- Sliding member of a drone's sprung nose leg; stroke 80 mm.
- Datum: underside of the fork's crown, leg extended, heights upward.
- Crown: 35 mm bore from 0 to 40, with an 8 mm cross pin at 20, parallel to the axle.
- Wheel axle: 120 below the datum.
- Plastic guide: bore 35.15 mm, from 124 to 244. Above it, a 44 mm barrel bore.
- Spring above: 39 mm outside, 27 mm inside; pushes down with up to 1.64 kN.
- Oil damper runs inside: 22 mm body, with a 29.8 mm foot from 0 to 40 on the same cross pin.
- Landing: 1.64 kN up and 1.31 kN aft at the axle.
- The leg must not drop out when it hangs.
- Grit and rain; 6 a year.

Drag bends the piston most where it enters the guide. Taking the full 1.31 kN with the leg right out, 1,310 x 244 = 320 N m. A 34.95 mm tube with a 30 mm bore has a section modulus of 1,916 mm³, so 42CrMo4 sees 167 MPa.

The bore lets the damper's foot in with 0.2 mm of play. The shaft has the same play in the guide, and all 120 mm of guide stay engaged through the stroke.

A head of 43.6 mm, 25 mm high, runs in the barrel. It cannot pass the guide, so it stops the leg at full extension, and its top face seats the spring. The 8 mm cross hole is reamed parallel to the axle, on the neutral axis for drag.

The piece is turned from tube, with the head in one piece, and gets hard chrome against grit and rust.

The model, in CadQuery:

```python
"""Nose piston. z runs up from the floor, leg extended: the brief's datum, the underside of the crown, is at z = 230."""

import cadquery as cq

LEAD = 0.5  # chamfer of the head's lower edge
NOSE_STROKE = 80
CROWN_Z = 250
CROWN_H = 40
PISTON_D = 35
PISTON_BORE = 30
PISTON_HEAD_H = 25
GUIDE_L = 120
BARREL_BORE = 44
STEER_COLLAR_FLOOR = 4

STEER_COLLAR_Z = CROWN_Z + CROWN_H / 2 + NOSE_STROKE
GUIDE_Z = STEER_COLLAR_Z + STEER_COLLAR_FLOOR

foot, neck, shaft, head = CROWN_Z - CROWN_H / 2, GUIDE_Z + GUIDE_L, PISTON_D / 2 - 0.025, BARREL_BORE / 2 - 0.2

piston_head = (
    cq.Workplane("XY", origin=(0, 0, neck))
    .circle(head)
    .extrude(PISTON_HEAD_H)
    .faces("<Z")
    .chamfer(LEAD)
    .faces(">Z")
    .chamfer(1)
)
dowel = cq.Workplane("YZ", origin=(0, 0, CROWN_Z)).circle(8 / 2).extrude(PISTON_D, both=True)  # dowel 8, reamed

piston = (
    cq.Workplane("XY", origin=(0, 0, foot))
    .circle(shaft)
    .extrude(neck - foot)
    .faces("<Z")
    .chamfer(1)
    .union(piston_head)
    .faces(">Z")
    .workplane(origin=(0, 0, 0))
    .hole(PISTON_BORE)
    .cut(dowel)
)

result = piston
```
